- Short pipe that brings rinse water from a hose into a drain box behind the machine.
- Datum: the plane where the drain box meets the housing's rear panel, on the pipe's level axis.
- Behind it: the box's wall, PP, 12 mm thick, bored 35 mm. The joint must not leak, and the pipe must not stand into the box.
- In front: the panel, 10 mm thick, with a 35.4 mm hole. A recess of 39 mm diameter in its rear face holds an O-ring of 2.5 mm cord, which seals on the pipe.
- Hose: soft PVC, 35 mm bore. Its end stops 15 mm in front of the datum, and its clip, 9 mm wide, is centred at 28 mm.
- Flow: up to 8 L/min of deionized water, no pressure; at times hydrogen peroxide.
- 300 a year.

Hose, box and O-ring all ask for an outside of 35 mm, so a plain pipe serves all three. The O-ring has (39 − 35) / 2 = 2 mm of room for its 2.5 mm cord and is squeezed by 20%.

Polypropylene welds to the box and stands deionized water and peroxide. Its pipe is sold 32 or 40 mm outside, not 35 mm, so the piece is turned and bored from 40 mm round bar. That also gives the O-ring a smooth seat.

It is 54 mm long: 12 mm in the box's wall, flush inside, 15 mm through the panel to the hose's end, and 27 mm inside the hose. The clip then presses on pipe over its whole width.

A 2 mm wall would meet the water as a square step. The mouth is therefore opened from 31 to 33.4 mm over the last 6 mm, which leaves a step of 0.8 mm. A film up to 2 mm deep can still stay in the hose. The outside tapers slightly at the same end, to start the hose.

The part in build123d (millimetres):

```python
"""Drain inlet. z = 0 is its end inside the drain box, 12 behind the datum; z runs toward the hose.
Its mouth is funnelled, so that the water meets a lower step."""

from build123d import *

DRAIN_D = 35
DRAIN_BORE = 31


def outline(corners):
    """A sketch through corners (x, y) or (x, y, radius)."""
    if sum(a[0] * b[1] - b[0] * a[1] for a, b in zip(corners, [*corners[1:], corners[0]])) < 0:
        corners = corners[::-1]
    with BuildSketch() as sketch:
        Polygon(*[c[:2] for c in corners], align=None)
        for x, y, r in [c for c in corners if len(c) > 2 and c[2]]:
            fillet(sketch.vertices().sort_by_distance((x, y, 0))[0], r)
    return sketch.sketch


def turn(profile, mode=Mode.ADD):
    """Revolves corners (diameter, z) or (diameter, z, radius) about z."""
    revolve(Plane.XZ * outline([(p[0] / 2, *p[1:]) for p in profile]), Axis.Z, mode=mode)


profile = [(DRAIN_BORE, 0), (DRAIN_D, 0), (DRAIN_D, 52), (DRAIN_D - 0.4, 54), (DRAIN_D - 1.6, 54), (DRAIN_BORE, 48)]

with BuildPart() as piece:
    turn(profile)

result = piece.part
```
